Under the plywood floor of a cargo trike's parcel cabinet, this part spans from one side to the other. It lies across two welded aluminium side rails, 25.4 mm wide and 684 mm apart over their outer faces, and ties them together for good; the floor, 9 mm thick, rests on top and is screwed down with 4.2 mm tapping screws 280 mm to each side of the middle. Its share of the parcels is 400 N spread along it, trebled by bumps, the height between rails and floor is 25.4 mm, and 100 are needed a year.

The space is as high as the side rails' own section, so the same 25.4 mm square tube fits, and its flat faces suit both the rails and the floor. With a 1.5 mm wall its section modulus is 1,079 mm³. Between the rails' middles, 659 mm apart, a trebled load of 1,200 N gives 1,200 × 659 / 8 = 99 N m, or 92 MPa.

6063-T6 takes that at mid-span. The metal softened by welding lies at the ends, where the bending is least.

The length is 684 mm, so the bar ends flush with the rails' outer faces and gets their whole width for its welds. Two 3.3 mm holes in the top wall let the tapping screws cut their own thread.

The tube is sawn square and drilled in a jig.

The part in CadQuery (millimetres):

```python
"""Mount bar, drawn about its middle: it lies along z, and y points up to the floor."""

import cadquery as cq

SIDES = (-1, 1)  # the rider's right, then the left
GA16 = 1.52
WOOD_PILOT = 3.3
CAB_HALF = 345
TRIM_WALL = 1.5
PANEL = GA16
BAR = 25.4
BAR_T = 1.5
SK_HALF = CAB_HALF - TRIM_WALL - PANEL
PLY_SCREW_X = 280


def square_tube(length, wall):
    """Aluminium tube for the skeleton, with its middle at the origin."""
    return (
        cq.Workplane("XY")
        .rect(BAR, BAR)
        .rect(BAR - 2 * wall, BAR - 2 * wall)
        .extrude(length / 2, both=True)
    )


length = 2 * SK_HALF
holes = [(0, s * PLY_SCREW_X) for s in SIDES]
wall = BAR_T

drills = (
    cq.Workplane("XZ", origin=(0, BAR / 2, 0))
    .pushPoints(holes)
    .circle(WOOD_PILOT / 2)
    .extrude(wall)
)

result = square_tube(length, wall).cut(drills)
```
